- Roof of a small folding camera drone, over its flight electronics. 20,000 a year; dry air, 5 to 40 °C.
- Datum: x left from the centreline, y aft, z up from the ground, in mm.
- Lower shell's rim: z 41.3 ahead of y −15, 42 to 44.5 behind it. Half width 30 at the shoulders, 20 at the waist, 17.5 at the tail.
- Four 1.7 x 5 screws come from below, heads seated at (±24, −54, 38) and (±9.5, 46.8, 40.1). Their towers end in 3.9 mm centring seats at z 39.2 and 41.3.
- Two 3 mm hinge pins turn at (±22, −34), from z 41.4 to 46, each pushing sideways with up to about 9 N while its arm folds.
- A 5.8 mm power key at (0, −2.3) rises to z 51.35. A light window of 6.2 x 23 mm lies at (0, 36.8).
- The electronics reach z 46.4 and need air from the nose.
- Two upright leaf springs, the arms' detents, stand at x ±14.4 from y −46 to −22, with their top edges at z 40.9. This part must keep them from climbing out.

This is a cover with many fittings on its inside, so I mould it in ABS with the cavity forming the roof and the core all bosses and sockets. Everything inside points down, and no slide is needed. The wall is 1.2 mm, and up to 2.4 mm at the two raised pads on the tail. The round disc on each pad is cored by a 7 mm pocket from below, up to z 49.1, which leaves 1.2 mm under its dish. Solid, it would be 3 to 5 mm thick, so it would sink and hold up every shot: cooling time grows with the square of the thickness, and 5 mm takes about four times as long as the pads' 2.4 mm.

The roof is one crowned section swung on a 315 mm radius, with its top at z 51.4, level with the key. Four bosses hang down to meet the screw towers and enter their seats, which centres the shell before the screws bite.

The hinge pins turn in blind 3.1 mm sockets with a lead-in, because both pins must be found at once when the shell goes on. The sockets stand on the roof itself, which takes their 9 N.

For air, a scoop is sunk into the front of the roof. Its back wall has eight slots, 1.55 mm wide, between ribs that keep fingers off the board. The key has a 6.25 mm hole, so it can't bind.

CAD program (CadQuery, mm):

```python
"""Top shell."""

import math
import cadquery as cq

WALL = 1.2
RUNNING, SLIP = 0.2, 0.1  # play of moulded fits
DRAFT, RIB_DRAFT, BOSS_DRAFT = 0.7, 0.55, 0.8
PILOT_D = 1.35
BOSS_D, TOWER_D = 3.8, 5.7
MEDIUM = 5
LEDGE_Z = 24.5
TOP_SEAM = 41.3
SEAM_LINE = [(-100, TOP_SEAM), (-15.4, TOP_SEAM), (-14.6, 44.5), (31, 44.1), (60, 41.2)]  # (y, z)
BROW = [(16, -70.3), (29.7, -62.3, 0.3)]
BROW_BOW = 2
SHOULDER = (30.7, -25)
WAIST = [(20.9, -15.8, 0.3), (20, 29.5)]
TAIL = [(17.9, 31.8), (17.5, 60)]
TAIL_LINE = [(49.3, 0), (56.2, LEDGE_Z), (54.6, 38.3), (50.6, 54)]  # (y, z)
TAIL_CORNER = (15.4, 5)  # where the rounding begins, and its radius
ROOF_R, ROOF_Y, ROOF_Z = 315, -3, 51.4
CROWN = (16.2, -0.9)
EAVES = [(18, -1.4), (27, -1.5), (34, -8.3)]
WAIST_BEVEL = [(15.5, 0.6), (22, -7)]
TAIL_BEVEL = [(12.9, 2.3), (18.4, -4.4)]
TAIL_STEP = [(12, 25), (24, 33)]
FACET = [(15, (-10.3, 45.4), (-14.6, 50.2)), (33, (-27.2, 45.4), (-36.5, 48.1))]  # x, foot and head of the shoulder's rear facet
RECESS = [(17.3, -11), (19.7, -11), (19, 23), (17, 22)]
RECESS_DEPTH = 0.3
PAD = [(7.3, 23.9), (11.8, 23.9), (17, 29.5), (17, 58), (7.3, 58)]
PAD_APEX, GROOVE = 4.5, 0.35
DISC_AT, DISC_D, DISC_Z, DISH_D, DISH_DEPTH, DISC_BLEND = (12.5, 36), 9.4, 50.7, 7.6, 0.4, 0.6
SCOOP = [(13.2, -76), (12.4, -64.8, 0.7), (10, -62.4)]
SCOOP_BOW, SCOOP_Z, SCOOP_LEAN = 0.6, 43.9, 32
GRILLE_RIBS, GRILLE_PITCH, GRILLE_RIB = 9, 2.85, 1.2
WINDOW_Y, WINDOW_L, WINDOW_W = 36.8, 23, 6.2
KEY_Y = -2.3
KEY_D = 5.8
SHELL_SCREWS = [(24, -54, 38), (9.5, 46.8, TOP_SEAM - WALL)]  # x, y, level of the head's seat
HINGE_X = 22
HINGE_Y = 34
FRONT = {"z": 30.6, "way": -1}
ROOT_TOP = 10.3
PIN_D, PIN_L, PIN_Z = 3, 14, 1.4  # the pin is tight in the hub and turns in two seats 13 apart: 0.4 degrees of rock
SHIM_T = 0.5
SOCKET_Z = ROOT_TOP + SHIM_T
LEAF_T = 0.35
LEAF_PRELOAD = 0.4
NOSE_H = 1.3
SEATED_R = 6.55
LEAF_X = HINGE_X - SEATED_R + LEAF_PRELOAD - NOSE_H - LEAF_T
FAR = 100


def sides(corners):
    """The sides of an outline: start, end, outward normal and bow."""
    points = [cq.Vector(*c[:2]) for c in corners]
    ends = points[1:] + points[:1]
    turn = math.copysign(1, sum(p.cross(q).z for p, q in zip(points, ends)))
    return [(p, q, (q - p).normalized().cross(cq.Vector(0, 0, turn)), c[2] if len(c) > 2 else 0)
            for p, q, c in zip(points, ends, corners)]


def outline(base, corners):
    """A closed wire on the workplane base through corners (a, b), or (a, b, bow) where the next side bulges outward."""
    wire = base.moveTo(*corners[0][:2])
    for start, end, out, bow in sides(corners):
        if bow:
            middle = (start + end) * 0.5 + out * bow
            wire = wire.threePointArc((middle.x, middle.y), (end.x, end.y))
        else:
            wire = wire.lineTo(end.x, end.y)
    return wire.close()


def shrunk(corners, inset):
    """Corners of the outline moved in by inset; the bows keep their proportion to the sides."""
    walls = sides(corners)
    points = [p - (a + b) * (inset / (1 + a.dot(b)))
              for (_, _, a, _), (p, _, b, _) in zip(walls[-1:] + walls, walls)]
    return [(p.x, p.y, bow * (q - p).Length / (end - start).Length)
            for p, q, (start, end, _, bow) in zip(points, points[1:] + points[:1], walls)]


def drafted(corners, depth):
    """Corners of the outline where its drafted walls have come in by depth; bowed walls are conical and keep their centres."""
    walls = sides(corners)

    def gap(point, wall):
        start, end, out, bow = wall
        if not bow:
            return out.dot(point - start) + depth, out
        radius = ((end - start).Length ** 2 / 4 + bow ** 2) / (2 * bow)
        ray = point - ((start + end) * 0.5 + out * (bow - radius))
        return ray.Length - radius + depth, ray.normalized()

    points = []
    for before, after in zip(walls[-1:] + walls, walls):
        point = after[0]
        for _ in range(8):  # Newton's method for the point where both walls meet
            (a, n), (b, m) = gap(point, before), gap(point, after)
            det = n.x * m.y - n.y * m.x
            point = point - cq.Vector((a * m.y - b * n.y) / det, (b * n.x - a * m.x) / det, 0)
        points.append(point)
    return [(p.x, p.y, -gap((p + q) * 0.5, wall)[0] if wall[3] else 0)
            for p, q, wall in zip(points, points[1:] + points[:1], walls)]


def both(half, first_bow=0, last_bow=0):
    """The corners of a symmetric outline from those of its +x half; the bows are those of the two sides that cross the middle."""
    bows = [c[2] if len(c) > 2 else 0 for c in half[:-1]]
    return ([(*c[:2], b) for c, b in zip(half, bows + [last_bow])]
            + [(-c[0], c[1], b) for c, b in zip(half[::-1], bows[::-1] + [first_bow])])


def sided(corners, side):
    return [(side * c[0], *c[1:]) for c in corners]


def pairs(*places):
    return [(side * p[0], p[1]) for p in places for side in (1, -1)]


def centred(at, width, length):
    (x, y), a, b = at, width / 2, length / 2
    return [(x - a, y - b), (x + a, y - b), (x + a, y + b), (x - a, y + b)]


def taper(height, draft=DRAFT):
    return abs(height) * math.tan(math.radians(draft))


def ruled(wires):
    return cq.Workplane(obj=cq.Solid.makeLoft([w.val() for w in wires], True))


def level(z):
    return cq.Workplane("XY", origin=(0, 0, z))


def prism(corners, start, end, inset=0.0, draft=DRAFT, true_at=None):
    """Extrudes an outline from start to end, narrowing by the draft; it has its drawn size at true_at, or at start."""
    corners = shrunk(corners, inset)
    if not draft:
        return outline(level(start), corners).extrude(end - start)
    true_at = start if true_at is None else true_at
    slope = math.copysign(1, end - start) * math.tan(math.radians(draft))
    return ruled([outline(level(z), drafted(corners, (z - true_at) * slope)) for z in (start, end)])


def posts(places, d, start, end, draft=BOSS_DRAFT):
    """Round bosses or cored holes, d across at start and narrowing toward end."""
    height, way, solids = abs(end - start), cq.Vector(0, 0, math.copysign(1, end - start)), []
    for x, y in places:
        base = cq.Vector(x, y, start)
        if draft:
            solids.append(cq.Solid.makeCone(d / 2, d / 2 - taper(height, draft), height, base, way))
        else:
            solids.append(cq.Solid.makeCylinder(d / 2, height, base, way))
    return cq.Workplane(obj=cq.Compound.makeCompound(solids))


def pilots(places, mouth, bottom):
    """Cored holes for thread-forming screws."""
    return posts(places, PILOT_D + taper(bottom - mouth, RIB_DRAFT), mouth, bottom, RIB_DRAFT)


def hinges(arm):
    return pairs((HINGE_X, arm["way"] * HINGE_Y))


def crest(apex=ROOF_Y):
    """The workplane of the roof's cross-sections (x, height over the crown)."""
    return cq.Workplane("XZ", origin=(0, apex, ROOF_Z))


def swung(section, apex=ROOF_Y):
    """A cross-section swung along the roof's arch."""
    return (section.revolve(31, (0, -ROOF_R), (1, -ROOF_R))
            .rotate((0, apex, ROOF_Z - ROOF_R), (1, apex, ROOF_Z - ROOF_R), -14))


def roof(inset=0.0, apex=ROOF_Y):
    """The top of the body: a parabolic crown between stepped eaves."""
    half = [(EAVES[-1][0], -40), *EAVES[::-1], CROWN]
    corners = [c[:2] for c in shrunk(both(half), inset)]
    left = corners[len(half)]
    section = (crest(apex)
               .polyline(corners[len(half):] + corners[:len(half)])
               .bezier([(0, left[1] - 2 * CROWN[1]), left], includeCurrent=True)
               .close())
    return swung(section, apex)


def bevel(line, side, inset=0.0):
    """What a chamfer along the roof's edge takes away."""
    corners = sided([*line, (40, line[1][1]), (40, 5), (line[0][0], 5)], side)
    return swung(outline(crest(), shrunk(corners, -inset)))


def behind_facet(side, inset):
    sections = []
    for x, foot, head in FACET:
        foot, head = cq.Vector(*foot), cq.Vector(*head)
        low, high = (foot + (head - foot) * t - cq.Vector(0, 1.35 * inset) for t in (-1.2, 2.4))
        sections.append(outline(cq.Workplane("YZ", origin=(side * x, 0, 0)),
                                [(low.x, low.y), (40, low.y), (40, high.y), (high.x, high.y)]))
    return ruled(sections)


def behind_tail(inset=0.0):
    """The tail's face, which curves forward at both sides."""
    x, r = TAIL_CORNER
    return ruled([outline(level(z), both([(x, y - inset, -0.29 * r), (x + r, y - inset - r), (FAR, y - inset - r), (FAR, FAR)]))
                  for y, z in TAIL_LINE])


def under_seam():
    return (cq.Workplane("YZ")
            .polyline([*SEAM_LINE, (SEAM_LINE[-1][0], -FAR), (SEAM_LINE[0][0], -FAR)])
            .close()
            .extrude(FAR, both=True))


def trim_roof(body, inset):
    """The chamfers of waist and tail, the shoulders' facets and the tail's face."""
    for side in (1, -1):
        body = body.cut(bevel(WAIST_BEVEL, side, inset).intersect(behind_facet(side, inset)))
        aft = prism(sided([*TAIL_STEP, (TAIL_STEP[1][0], 70), (TAIL_STEP[0][0], 70)], side), 30, 60, -inset, 0)
        body = body.cut(bevel(TAIL_BEVEL, side, inset).intersect(aft))
    return body.cut(behind_tail(inset))


def scoop(inset):
    return prism(both(SCOOP, 0, SCOOP_BOW), SCOOP_Z - inset, SCOOP_Z + 5, -inset * 0.6, -SCOOP_LEAN)


PLAN = both([*BROW, SHOULDER, *WAIST, *TAIL], BROW_BOW)


def canopy(inset=0.0):
    skin = prism(PLAN, TOP_SEAM - 3, 56, inset, true_at=TOP_SEAM).intersect(roof(inset))
    if not inset:
        for side in (1, -1):
            pad = prism(sided(PAD, side), 44, 54, draft=8, true_at=49)
            skin = skin.union(roof(0, PAD_APEX).intersect(pad))
    return trim_roof(skin, inset).cut(scoop(inset))


def leaf_keepers(arm, start):
    """Ribs that come down over each detent spring."""
    foot = arm["z"] + ROOT_TOP + 0.4
    return [prism(centred(at, 2.4, WALL), start, foot, true_at=foot)
            for at in pairs(*((LEAF_X + 0.4, arm["way"] * (HINGE_Y + along)) for along in (-7.5, 7.5)))]


def pin_seats(body, places, mouth, bottom):
    """Blind, parallel seats in which the hinge pins turn, with a lead-in."""
    way = math.copysign(1, bottom - mouth)
    return (body
            .cut(posts(places, PIN_D + SLIP, bottom, mouth, draft=0))
            .cut(posts(places, PIN_D + 0.9, mouth, mouth + way * 0.5, draft=45)))


def make_top_shell():
    discs = posts(pairs(DISC_AT), DISC_D + 0.3, SEAM_LINE[3][1] + 0.6, DISC_Z, draft=1.5).edges(">Z").fillet(DISC_BLEND)
    shell = canopy().union(discs)
    shell = shell.cut(posts(pairs(DISC_AT), DISH_D + 0.8, DISC_Z + DISH_DEPTH, DISC_Z - DISH_DEPTH, draft=45))
    for side in (1, -1):
        shell = shell.cut(prism(sided(RECESS, side), 40, 55, draft=0).intersect(bevel(WAIST_BEVEL, side, RECESS_DEPTH)))
        (x0, y0), (x1, y1), (x2, y2) = PAD[:3]
        seam = [(x0, y0 - 0.6), (x1 + 0.25, y1 - 0.6), (x2 + 0.5, y2 - 0.35), (x2, y2 + 0.1), (x1, y1 + 0.1), (x0, y0 + 0.1)]
        shell = shell.cut(prism(sided(seam, side), 40, 55, draft=0).cut(roof(GROOVE)))
    # grille on the scoop's back wall: ribs, with cooling slots between them
    for k in range(1 - GRILLE_RIBS, GRILLE_RIBS):
        x = k * GRILLE_PITCH / 2
        y = SCOOP[2][1] + SCOOP_BOW * (1 - (x / SCOOP[2][0]) ** 2) - 0.3 * (abs(x) > SCOOP[2][0])
        if k % 2:
            shell = shell.cut(prism(centred((x, y + 0.4), GRILLE_PITCH - GRILLE_RIB - 0.1, 1.4), TOP_SEAM, 50, draft=0))
        else:
            rib = [(y - 0.9, SCOOP_Z - 0.3), (y + 1.6, SCOOP_Z - 0.3), (y + 1.6, SCOOP_Z + 1.9), (y - 0.4, SCOOP_Z + 1.4)]
            shell = shell.union(cq.Workplane("YZ", origin=(x - GRILLE_RIB / 2, 0, 0)).polyline(rib).close().extrude(GRILLE_RIB))
    shell = shell.cut(canopy(WALL))
    # pockets that core the discs from below, down to the wall's thickness
    shell = shell.cut(posts(pairs(DISC_AT), DISC_D - 2 * WALL, SEAM_LINE[3][1] + 0.6, DISC_Z - DISH_DEPTH - WALL))
    shell = shell.cut(under_seam())
    # screw bosses, hinge-pin sockets and spring keepers
    inside = [posts(pairs((x, y)), BOSS_D + 0.3, 54, seat + WALL) for x, y, seat in SHELL_SCREWS]
    inside += [posts(hinges(FRONT), TOWER_D + 0.2, 54, FRONT["z"] + SOCKET_Z), *leaf_keepers(FRONT, 54)]
    ceiling = roof(WALL / 2)
    for group in inside:
        shell = shell.union(group.intersect(ceiling))
    for x, y, seat in SHELL_SCREWS:
        shell = shell.cut(pilots(pairs((x, y)), seat, seat + MEDIUM + 0.6))
    shell = pin_seats(shell, hinges(FRONT), FRONT["z"] + SOCKET_Z, FRONT["z"] + PIN_Z + PIN_L + RUNNING)
    # power key and tail window
    window = cq.Workplane("XY", origin=(0, WINDOW_Y, 44)).slot2D(WINDOW_L + 0.2, WINDOW_W + 0.2, 90).extrude(11)
    return shell.cut(posts([(0, KEY_Y)], KEY_D + 0.45, 49, 53)).cut(window)


result = make_top_shell()
```
